A 17 kg pipe crawler is carried and lowered by a folding bail of 10 mm round bar. The bail's two ends point inward and are its pivots. Design the support that holds one end on the crawler's lid.

- Pivot axis: across the crawler, 10 mm above the lid.
- The bar's end is 19 mm from the crawler's centre plane. The bar is straight out to 46 mm, where its bend begins.
- The bail swings through 118 degrees by hand, in wet grit, and must not work out sideways.
- Load: 250 N upward on each support (three times the crawler's weight, shared), acting 28 mm from the centre plane.
- The lid is flat aluminium, 13 mm thick here. It holds gas and must not be pierced.
- 240 a year.

The support has to hold a turning bar in grit and stay on a lid that can't be drilled through. I mill it from stainless 303 flat bar: a block 16 x 31 mm and 19 mm high, centred 24 mm from the centre plane.

The bar turns in a blind 10.3 mm hole, 13.5 mm deep from the outer side. The hole's floor is 0.5 mm from the bar's end, so two facing supports trap the bail without pins or clips. Each is slid on to the bar before it is screwed down.

One M4 screw stands on each side of the bar, 10.5 mm from the axis. The heads are sunk 10 mm, which leaves 9 mm under them, so a 16 mm screw reaches 7 mm into the lid and stays blind. Between counterbore and pivot hole 1.6 mm of steel remains.

The load tips the block about its inner edge: 250 × 12 / 8 = 375 N on two screws, about 21 MPa in each.

CAD program (FreeCAD, mm):

```python
"""Handle ear. z = 0 is the top of the lid; x = 0 is the middle of the block, 24 mm from the crawler's centre plane, and +x points outward."""

import FreeCAD as App
import Part
from FreeCAD import Vector

SIDES = (-1, 1)
CLEAR = {2: 2.4, 2.5: 2.9, 3: 3.4, 4: 4.5, 5: 5.5, 6: 6.6, 8: 9}  # ISO 273 medium
HANDLE_D = 10
HANDLE_PIN = 19
GRIP_D = 20
EAR_X, EAR_W, EAR_L, EAR_H, EAR_SCREW, EAR_SINK = 24, 16, 31, 19, 10.5, 10


def pin_hole():
    """The blind, flat-bottomed hole for the handle's pin, with a countersunk mouth on the outer face."""
    d = HANDLE_D + 0.3
    sink = HANDLE_D + 1.3
    depth = EAR_X + EAR_W / 2 - HANDLE_PIN + 0.5
    inward = Vector(-1, 0, 0)
    bore = Part.makeCylinder(d / 2, depth + 1, Vector(EAR_W / 2 + 1, 0, GRIP_D / 2), inward)
    mouth = Part.makeCone(sink / 2, d / 2, (sink - d) / 2, Vector(EAR_W / 2, 0, GRIP_D / 2), inward)
    return [mouth, bore]


def screw_hole(x, y):
    """A clearance hole through the ear, counterbored from the top."""
    head = (7.5, EAR_SINK)  # counterbore: diameter, depth
    bore = Part.makeCylinder(CLEAR[4] / 2, EAR_H + 1.5, Vector(x, y, -0.5))
    counterbore = Part.makeCylinder(head[0] / 2, head[1] + 1, Vector(x, y, EAR_H - head[1]))
    return [counterbore, bore]


EAR_SCREWS = [(0, s * EAR_SCREW) for s in SIDES]

ear = Part.makeBox(EAR_W, EAR_L, EAR_H, Vector(-EAR_W / 2, -EAR_L / 2, 0))
ear = ear.makeFillet(3, [e for e in ear.Edges if abs(e.CenterOfMass.z - EAR_H / 2) < 0.01])
ear = ear.makeChamfer(0.3, [e for e in ear.Edges if e.CenterOfMass.z > EAR_H - 0.01])

for tool in pin_hole():
    ear = ear.cut(tool)
for x, y in EAR_SCREWS:
    for tool in screw_hole(x, y):
        ear = ear.cut(tool)

result = ear.removeSplitter()
Part.show(result)
```
